Six contacts need one sealed, insulating carrier in the steel neck of a sewer camera. Depths run inward from its outer face.

- Neck bore: 20 mm to 3.2 deep, then a 0.8 mm cone from 18.8 to 18 mm. A flat retaining ring, 17.5 mm inside, sits in a groove from 1.7 to 2.3 deep.
- Contacts: on a 9.8 mm circle, every 60° from 0°. Heads 3.26 x 0.7 mm, flush; a 2 x 0.8 O-ring behind each; shanks 2.02 mm, ending 6.0 deep.
- Circuit board: its face is 6.7 deep. Sockets and solder rise 0.3 mm from it, within 6.2 mm radius.
- Key pin, which passes through the board: 2 mm, at 6 mm radius and 90°.
- Keyway for the rod plug's key: half round, 3 mm wide, inward from 8.3 mm radius at 270°, 2.3 deep.

Sewage at 10 bar may reach the outer face. We need 300 a year.

The carrier must insulate, hold pressed pins and stay true in water. Acetal does this and turns cleanly from bar; the holes and keyway are then milled.

Water pushes inward with 1 N/mm² x π x 9² = 254 N. A shoulder of 19.86 mm takes this on the neck's step. Ahead of it a 16.6 mm boss passes through the retaining ring. Behind it the 17.9 mm body has a groove 1.9 mm wide with a 15.6 mm floor, so a 1.5 mm O-ring is squeezed to 1.2 mm, or 20%, against the plain 18 mm bore.

Each contact gets a 2 mm hole and a 3.3 x 1.85 mm seat, whose chamfered mouth leads its O-ring in. The back is recessed 13 mm wide and 0.6 deep for sockets and solder. The key pin's hole is 1.95 mm, for a press fit, and blind: 3.1 mm of plastic stays between it and the outer face.

CAD program (build123d, mm):

```python
"""Contact insert. Its axis is x, which runs outward: the outer face is at x = 82.7, so a depth is 82.7 - x. Angles run from +y toward +z."""

from math import cos, radians, sin
from build123d import *

LEAD_IN = 0.3
INSERT_R = 9
NECK_BORE_R = 10
INSERT_BOSS_R = 8.3
INSERT_X, INSERT_STEP, CIRCLIP_X, INSERT_BACK = 76.1, 79.5, 80.4, 82.7
INSERT_GROOVE, SOLDER_ROOM = (76.8, 1.9, 7.8), (13, 0.6)
KEYWAY_AT, KEYWAY_D = (0, -INSERT_BOSS_R), 3  # half round, in the insert's boss: the rod's plug enters one way only
CONTACTS = 6
CONTACT_CIRCLE = 4.9
CONTACT_D = 2
CONTACT_SEAT = (3.3, 1.85)
KEY_AT = (0, 6)
KEY_PIN = (2, 8)
KEY_DEPTH = 3.5
INSERT_OUTSIDE = [(INSERT_X, INSERT_R - 0.05, -0.3), (INSERT_STEP, INSERT_R - 0.05), (INSERT_STEP, NECK_BORE_R - 0.07, -0.1), (CIRCLIP_X, NECK_BORE_R - 0.07),
                  (CIRCLIP_X, INSERT_BOSS_R), (INSERT_BACK, INSERT_BOSS_R, -0.3)]


def outline(*corners):
    """A closed sketch through its corners."""
    area = sum(a[0] * b[1] - a[1] * b[0] for a, b in zip(corners, corners[1:] + corners[:1]))
    with BuildSketch() as sketch:
        Polygon(*[c[:2] for c in corners][:: 1 if area > 0 else -1], align=None)
        for a, b, size in (c for c in corners if len(c) == 3):
            corner = sketch.vertices().sort_by_distance((a, b, 0))[0]
            fillet(corner, size) if size > 0 else chamfer(corner, -size)
    return sketch.sketch


def section(outside, inside=None, axis=Axis.X):
    """The half section of a turned piece, laid on its axis."""
    inside = inside or [(outside[0][0], 0), (outside[-1][0], 0)]
    corners = [*outside, *inside[::-1]]
    if inside[0][0] != outside[0][0]:
        corners.append((outside[0][0], 0))
    return (Plane.XY if axis == Axis.X else Plane.ZX) * outline(*corners)


def groove(sizes, mouth_r, axis=Axis.X):
    start, width, floor_r = sizes
    return section([(start, mouth_r), (start + width, mouth_r)], [(start, floor_r), (start + width, floor_r)], axis)


def polar(radius, angle):
    return radius * cos(radians(angle)), radius * sin(radians(angle))


def around(count, radius, first=0):
    return [polar(radius, first + 360 * k / count) for k in range(count)]


def holes(plane, places, d, depth, point=False):
    """Holes that go in against the plane's normal; a drilled blind one ends in the drill's point."""
    r = d / 2
    with BuildPart() as one:
        revolve(section([(-depth - 0.36 * r * point, 0), (-depth, r), (0, r)] if point else [(-depth, r), (0, r)], [(0, 0)] if point else None, Axis.Z), Axis.Z)
    return [plane * Pos(*place) * one.part for place in places]


def lead_ins(plane, places, d):
    with BuildPart() as one:
        Cone(d / 2, d / 2 + LEAD_IN, LEAD_IN, align=(Align.CENTER, Align.CENTER, Align.MAX))
    return [plane * Pos(*place) * one.part for place in places]


def across(x):
    return Plane.YZ.offset(x)


def ahead(x):
    """A face that looks along -x; y is mirrored on it."""
    return Plane((x, 0, 0), (0, -1, 0), (-1, 0, 0))


CONTACT_PLACES = around(CONTACTS, CONTACT_CIRCLE)

with BuildPart() as insert:
    revolve(section(INSERT_OUTSIDE), Axis.X)
    revolve(groove(INSERT_GROOVE, INSERT_R + 1), Axis.X, mode=Mode.SUBTRACT)
    add(holes(across(INSERT_BACK), CONTACT_PLACES, CONTACT_D, INSERT_BACK - INSERT_X), mode=Mode.SUBTRACT)
    add(holes(across(INSERT_BACK), CONTACT_PLACES, *CONTACT_SEAT) + lead_ins(across(INSERT_BACK), CONTACT_PLACES, CONTACT_SEAT[0]), mode=Mode.SUBTRACT)
    add(holes(across(INSERT_BACK), [KEYWAY_AT], KEYWAY_D, INSERT_BACK - CIRCLIP_X), mode=Mode.SUBTRACT)
    add(holes(ahead(INSERT_X), [(0, 0)], *SOLDER_ROOM), mode=Mode.SUBTRACT)
    add(holes(ahead(INSERT_X), [KEY_AT], KEY_PIN[0] - 0.05, KEY_DEPTH), mode=Mode.SUBTRACT)

result = insert.part
```
